- Four of these hold an air cylinder's end blocks against its tube.
- Measure along the rod from the tube's front end, positive to the rear.
- Front block: 1/4-28 thread from −4 to −20 mm. The rod should reach −16 mm, with 2 mm of adjustment each way.
- Rear block: a 6.6 mm hole. A long nut, tapped 1/4-28, starts at 107.8 mm.
- A mounting screw comes into the same nut from behind, as far as 119.8 mm. The two must not touch.
- The nut is to be locked on the rod, so that turning it drives the rod into the front block.
- The tube's surface lies 3.46 mm from the rod's centreline.
- Tension: 5.5 kN from tightening, about 1.5 kN more when the cylinder warms to 60 °C, and up to 0.49 kN from air pressure.
- Indoor air with oil mist. 4,000 a year.

At 4,000 a year, drawn C45 wire with rolled threads suits a plain straight rod. The wire is straightened, cut, chamfered, rolled at both ends and blackened.

Rolling raises the crests, so 5.8 mm wire, just over the thread's pitch diameter, forms a full 6.35 mm thread. The slimmer shank also leaves 0.56 mm to the tube.

The thread is the weakest section. About 7.5 kN on 23.5 mm² gives 319 MPa. Normalised C45 yields at about 340 MPa; drawing the wire raises that, which leaves room for the twist from tightening.

The front thread is 16 mm long. The rear one is only 9 mm, and its end is the stop against which the nut is locked. That puts the rod's tip at 116.8 mm, 3 mm short of the mounting screw. Overall length is 132.8 mm.

The part in CadQuery (millimetres):

```python
"""Tie rod. The end at z = 0 goes into the front block, 16 mm ahead of the tube's front end; +Z is to the rear."""

import cadquery as cq

IN = 25.4
STROKE = 3 * IN
TIE_THREAD_D = 1 / 4 * IN  # 1/4-28 UNF
TUBE_L = 1.125 * IN + STROKE
SLEEVE_FLOOR = 3
TIE_D = 5.8  # the wire size next over the pitch diameter, for rolled threads
TIE_HEAD_END, TIE_CHAMFER = 16, 0.5  # thread for the front block
TIE_NUT_END = 9  # thread in the nut: it stops the rod 3 short of the mounting screw

result = (
    cq.Workplane("XY")
    .circle(TIE_THREAD_D / 2)
    .extrude(TIE_HEAD_END)
    .faces(">Z")
    .workplane()
    .circle(TIE_D / 2)
    .extrude(TUBE_L + SLEEVE_FLOOR)
    .faces(">Z")
    .workplane()
    .circle(TIE_THREAD_D / 2)
    .extrude(TIE_NUT_END)
    .faces("<Z or >Z")
    .edges()
    .chamfer(TIE_CHAMFER)
)
```
